A surveying tripod's three legs hinge under its head. This part closes the hinges from below, in the sector between two neighbouring legs. Heights count down from the head's top, radii from its centre.

- Hinge pins: 12 mm diameter, 74 mm long, level and tangent, axes 24 mm down at radius 55 mm, 120° apart. Each leg's neck covers the middle 54 mm of its pin.
- The head holds the pins from above; its face ends 23.7 mm down.
- A shoulder screw of 8 mm passes at radius 50 mm, midway between the legs. Springs of 16 mm diameter on it press the part upward with 970 N. They need a flat seat 36.7 mm down.
- The pins must stay free of slack as they wear.
- A circle of 72 mm in the middle stays open.
- Outdoors, mud and rain; 7,500 a year.

The part is a clamp: all 970 N should end on the two pin ends, 485 N each. I put its upper face 24.3 mm down, so 0.6 mm stays open below the head and the springs can follow wear.

For that the screw can't stay at the brief's 50 mm. Measured along the line midway between the legs, the pin seats run from 51.3 to 56.4 mm from the centre, so springs at 50 mm push 1.3 mm inside them. The part then tips, its inner edge rises toward the head, and the pins bear on the seats' edges beside the necks. The necks leave no room to bring the seats further in, so I put the screw's hole and boss at radius 54 mm, the middle of the seats. The thread in the head and the boss round it must move out by the same 4 mm, which I ask of the head's designer; the two parts fit only if both change.

At 7,500 a year the curved sector is a die casting in A380, painted against mud. It is a tray, open upward, with a 3.5 mm floor and a 3.5 mm outer wall. The walls beside the leg necks are thicker, about 5.8 mm, because the half-round pin seats cross them: 485/(12 × 5.8) is 7 MPa, little for the alloy. A boss round the screw joins the inner wall and stiffens the floor over the springs.

The screw's hole can't drain the tray, for its boss is as high as the rim. Without a drain, rain and mud that come in through the 0.6 mm gap stay in the tray, up to the pins, and the water can freeze there. So the floor has a cast hole of 5 mm at radius 67 mm, midway between the legs, where it clears the boss and the springs.

All walls have draft. The screw's hole is cast too, tapering from 9.5 to 8.4 mm, which still clears the 8 mm shoulder without drilling.

CAD program (build123d, mm):

```python
"""Hinge cap."""

from math import cos, radians, sin, sqrt, tan
from build123d import *

LEG_TURNS, BLOCK_TURNS = (0, 120, 240), (90, 210, 330)
HINGE_R, HINGE_DROP, HINGE_PIN_D, HINGE_PIN_L, HINGE_SPLIT = 55, 24, 12, 74, 0.3
HEAD_D, HEAD_OPENING, HEAD_WALL, CAP_BOTTOM = 152, 79, 3.5, -36.7
CAP_BOSS_W = 15
NECK_W = 54
NECK_T = 22
CAP_SCREW_R = 54  # the middle of the pin seats, so that the springs don't tip the cap; the head's thread must move there too
CAP_DRAIN_R = 67  # between the boss and the outer wall
EZ = Vector(0, 0, 1)


def polar(r, turn, *z):
    return (r * cos(radians(turn)), r * sin(radians(turn)), *z)


def outline(*corners):
    """A face through corners (u, v); a third number rounds the corner, or chamfers it if negative."""
    points, edges, ends = [Vector(*c[:2]) for c in corners], [], []
    for k, corner in enumerate(corners):
        at, size = points[k], corner[2] if len(corner) > 2 else 0
        back, on = (points[k - 1] - at).normalized(), (points[(k + 1) % len(points)] - at).normalized()
        half = radians(back.get_angle(on)) / 2
        reach = size / tan(half) if size > 0 else -size
        ends.append((at + back * reach, at + on * reach, at + (back + on).normalized() * (size / sin(half) - size) if size > 0 else None))
    for k, (start, end, middle) in enumerate(ends):
        if middle is not None:
            edges.append(Edge.make_three_point_arc(start, middle, end))
        elif (end - start).length > 1e-6:
            edges.append(Edge.make_line(start, end))
        if ((following := ends[(k + 1) % len(ends)][0]) - end).length > 1e-6:
            edges.append(Edge.make_line(end, following))
    return upward(Face(Wire(edges)))


def upward(face):
    return face if face.normal_at().Z > 0 else Face(Wire([edge.reversed() for edge in reversed(face.outer_wire().order_edges())]))


def oblong(w, h, r=0, at=(0, 0)):
    return outline(*[(at[0] + u * w / 2, at[1] + v * h / 2, r) for u, v in ((1, 1), (-1, 1), (-1, -1), (1, -1))])


def disc(d, at=(0, 0)):
    return Face(Wire.make_circle(d / 2, Plane(origin=(at[0], at[1], 0))))


def spun(sketch, turn):
    return sketch.rotate(Axis.Z, turn)


def prism(sketch, start, end, draft=0, along="z"):
    """The sketch, lying at start, drawn to end and leaning in by the draft. Its axes are x y, y z or x z."""
    plane, sign = {"z": (Plane.XY, 1), "x": (Plane.YZ, 1), "y": (Plane.XZ, -1)}[along]
    length, rim = abs(end - start), sketch.edges()
    if draft and len(rim) == 1:
        solid = Pos(rim[0].arc_center) * Solid.make_cone(rim[0].radius, rim[0].radius - length * tan(radians(draft)), length)
    else:
        solid = Solid.extrude_taper(sketch, EZ * length, draft) if draft else Solid.extrude(sketch, EZ * length)
    return plane.location * Pos(0, 0, sign * start) * (solid if sign * (end - start) > 0 else solid.mirror(Plane.XY))


def pad(sketch, start, end, draft=0, along="z"):
    add(prism(sketch, start, end, draft, along))


def pocket(sketch, start, end, draft=0, along="z"):
    add(prism(sketch, start, end, draft, along), mode=Mode.SUBTRACT)


def revolved(*corners):
    """Corners (diameter, z) revolved about z."""
    return Solid.revolve(Plane.XZ.location * outline(*[(d / 2, *rest) for d, *rest in corners]), 360, Axis.Z)


def aimed(at, way):
    return Plane(origin=at, z_dir=way).location


def core_pin(at, way, d, depth, draft=1.5):
    return aimed(at, way) * revolved((0, 0), (d, 0), (d - 2 * depth * tan(radians(draft)), depth), (0, depth))


def core(*pin):
    """A tapered hole, as a pin of the die or mould leaves it."""
    add(core_pin(*pin), mode=Mode.SUBTRACT)


def hinge_blocks(split, end, inset=0, notch_from=HINGE_R - NECK_T / 2 - 1):
    """The ring between the leg necks, from the split at the hinge pins to end; with an inset, the room in it."""
    with BuildPart() as blocks:
        pad(disc(HEAD_D - 2 * inset), split, end, 3 if inset else 1.5)
        pocket(outline(*[polar((HEAD_OPENING + 2 * inset) / sqrt(3), a, 3) for a in range(0, 360, 60)]), end, split, 3 if inset else 2)
        for a in LEG_TURNS:
            notch = oblong(NECK_W + 1.4 + 3.4 * inset, 60, 1, (0, -notch_from - 30 + 2 * inset))
            pocket(spun(notch, a), end, split, 3 if inset else 1.5)
    return blocks.part


def pin_seats():
    return [Rot(0, 0, a) * prism(disc(HINGE_PIN_D, (-HINGE_R, -HINGE_DROP)), -HINGE_PIN_L / 2 - 1, HINGE_PIN_L / 2 + 1, along="x") for a in LEG_TURNS]


CAP_SPLIT = -HINGE_DROP - HINGE_SPLIT

screw = polar(CAP_SCREW_R, BLOCK_TURNS[0])
drain = polar(CAP_DRAIN_R, BLOCK_TURNS[0])
with BuildPart() as room:
    add(hinge_blocks(CAP_SPLIT, CAP_BOTTOM + HEAD_WALL, HEAD_WALL))
    pocket(oblong(CAP_BOSS_W + 1, 26, 7, (0, CAP_SCREW_R - 5)), CAP_BOTTOM + HEAD_WALL, CAP_SPLIT, 3)
with BuildPart() as cap:
    add(hinge_blocks(CAP_SPLIT, CAP_BOTTOM, notch_from=22).solids().sort_by(Axis.Y)[-1])
    add(room.part, mode=Mode.SUBTRACT)
    add(pin_seats(), mode=Mode.SUBTRACT)
    core((*screw, CAP_SPLIT), -EZ, 9.5, CAP_SPLIT - CAP_BOTTOM, 2.5)
    core((*drain, CAP_BOTTOM + HEAD_WALL), -EZ, 5.3, HEAD_WALL, 2.5)  # lets rain and mud out; 5 at its narrow end

result = cap.part
```
